A projector housing and the shoe under it are hinged at one end. A single fastener through the housing's carrying handle keeps them shut.

- It passes through a steel tube in the handle: 14 mm outside, 11 mm bore, 279 mm long. Its head must bear on the tube's end, at the bottom of a 24 mm counterbore.
- At the tube's far end is a blind insert with a 3/8-16 UNC thread, 27.5 mm deep.
- Tube and insert sit in separate mouldings and can be up to 0.8 mm out of line.
- The weight of the housing pulls on the fastener with about 210 N at worst.
- The technician carries one tool for the unit's main bolts, a 3/8 in hexagon key.
- It is removed at each change of collimator, outdoors.
- Quantity: 100 a year.

Length comes first: 279 mm of tube plus the insert. At 304.8 mm under the head, a stock 12 in, the bolt reaches 25.8 mm into the thread and stops 1.7 mm short of its bottom.

It is 304 stainless rod, 9.5 mm thick, with an upset head. Turning it from bar would waste most of a head-sized bar along the whole length. The 210 N pull is small for this thread, so the insert sets the diameter.

The rod has 0.7 mm of play all round in the tube. With a 1 mm chamfer on its tip, it finds the insert when the mouldings are 0.8 mm out of line.

The head is 17 mm across, so it covers the 14 mm tube and leaves 3.5 mm all round in the counterbore. It is 11.5 mm high to take a 3/8 in socket 6.5 mm deep, with a drilled pilot below for the broach.

CAD program (CadQuery, mm):

```python
"""Long bolt."""

from math import cos, radians, sin, tan
import cadquery as cq

INCH = 25.4
UNC_3_8 = (INCH * 3 / 8, INCH / 16, 8)
UNC_5_8 = (INCH * 5 / 8, INCH / 11, 13.5)
MAIN_BOLT = (INCH * 3 / 4, INCH * 2, UNC_5_8, 22, INCH, 8, INCH * 3 / 8)
THREAD_CHAMFER = 1
LONG_BOLT_L = 12 * INCH
LONG_HEAD = (17, 11.5)
LONG_SOCKET_DEPTH = 6.5
LONG_PILOT = (9.7, 8)


def drilled(d, depth):
    """A blind hole down from z = 0, with its drill point."""
    return (
        cq.Workplane("XZ")
        .polyline([(0, 0), (0, -depth - d / 2 / tan(radians(59))), (d / 2, -depth), (d / 2, 0)])
        .close()
        .revolve(360, (0, 0, 0), (0, 1, 0))
    )


# Its head takes the 3/8 in key of the shoulder bolts
head_d, head_h = LONG_HEAD
bolt = (
    cq.Workplane("XY")
    .circle(UNC_3_8[0] / 2)
    .extrude(-LONG_BOLT_L)
    .faces("<Z")
    .chamfer(THREAD_CHAMFER)
)
head = cq.Workplane("XY").circle(head_d / 2).extrude(head_h)
corner_r = MAIN_BOLT[6] / 2 / cos(radians(30))
socket = (
    cq.Workplane("XY", origin=(0, 0, head_h))
    .polyline([(corner_r * cos(radians(a)), corner_r * sin(radians(a))) for a in range(0, 360, 60)])
    .close()
    .extrude(-LONG_SOCKET_DEPTH)
)

result = (
    bolt.union(head)
    .cut(socket)
    .cut(drilled(*LONG_PILOT).translate((0, 0, head_h)))
)
```
